Task: the driving half of a sliding coupling between a gear motor and a robot's wheel axle. The coupling absorbs a small sideways offset between the two.

All distances in mm from the motor's face:

- Shaft: 8 diameter, ending at 22, with a flat 1 deep over its last 12. A 13 mm collar surrounds it up to 3.
- The driven side is a loose bronze disc, 18 diameter, bore 9, its near face at 17.9. In that face is a slot 5 wide and 4 deep, right across.
- The disc needs 0.4 of end play at each face, set by sliding this part along the shaft after assembly.
- The surrounding bore is 20. A hex key can enter only from one side, through a 6 mm hole at 13.5.
- Torque: 0.95 N m steadily, 3.5 in turns, 6.8 for seconds, both ways.
- 160 a year; greased, inside a closed box.

Torque leaves this part through a tongue in a slot, so strength and a hard flank matter. I take C45 and use 18 mm bright bar, whose outside needs no turning and clears the 20 mm bore by 1 mm.

The body is 12 mm long and stands from 5.5 to 17.5 mm, so it can slide back 2.5 mm before it meets the shaft's collar. The tenon is 4 mm high and 4.95 mm wide, which leaves 0.05 mm to slide in. The 8 mm bore runs through it and splits it into two lugs. With pressure rising outwards over 3.2 mm of height, 6.8 N m gives 46 MPa at their tips, well within what bronze takes.

Two M5 set screws hold the hub, 8 mm from its motor end, where the key can reach. One bears on the flat and one stands square to it, so each comes under the hole as the shaft turns. The 5 mm wall gives them full thread. I estimate that they hold 18 N m, still to be tested.

The model, in build123d:

```python
"""Coupling hub. Bored for the 8 mm motor shaft; z = 0 looks to the motor, and the tenon runs along y."""

from build123d import *

SEAT_CHAMFER = 0.4
SHAFT_D = 8
COUPLING_D, COUPLING_HUB_L = 18, 12
TENON_W, TENON_H, TENON_PLAY = 5, 4, 0.05  # on hub and axle; they slide in the disc's slots, in molybdenum disulphide grease
SET_SCREW_D = 5
SET_SCREW_AT = 8
SET_SCREW_WAYS = [(0, 1), (1, 0)]  # two in the coupling's hub, on the shaft's flat and square to it
LEAD_IN = 0.5
SIDES = (-1, 1)


def outline(points, plane=Plane.XZ):
    """A sketch through points (u, v), or (u, v, radius) where the corner is round."""
    with BuildSketch() as sketch:
        Polygon(*[p[:2] for p in points], align=None)
        for u, v, radius in (p for p in points if len(p) == 3):
            fillet(sketch.vertices().sort_by_distance((u, v, 0))[0], radius)
    return plane * sketch.sketch


def beside_tenon(plane):
    """What is milled away from a round end to leave a tenon; the plane's origin is the middle of the tip, and its y points to the root."""
    half, c = (TENON_W - TENON_PLAY) / 2, SEAT_CHAMFER
    return [outline([(s * (half - c), 0), (s * COUPLING_D, 0), (s * COUPLING_D, TENON_H), (s * half, TENON_H), (s * half, c)][::s], plane) for s in SIDES]


outer, bore, end, c = COUPLING_D / 2, SHAFT_D / 2, COUPLING_HUB_L + TENON_H, SEAT_CHAMFER
with BuildPart() as hub:
    revolve(outline([(bore + LEAD_IN, 0), (outer - c, 0), (outer, c), (outer, end - c), (outer - c, end), (bore, end), (bore, LEAD_IN)]), Axis.Z)
    for side in beside_tenon(Plane((0, 0, end), x_dir=(1, 0, 0), z_dir=(0, 1, 0))):
        extrude(side, outer, both=True, mode=Mode.SUBTRACT)
    for x, y in SET_SCREW_WAYS:  # tapped
        with BuildSketch(Plane((0, 0, SET_SCREW_AT), z_dir=(x, y, 0))):
            Circle(SET_SCREW_D / 2)
        extrude(amount=outer, mode=Mode.SUBTRACT)

result = hub.part
```
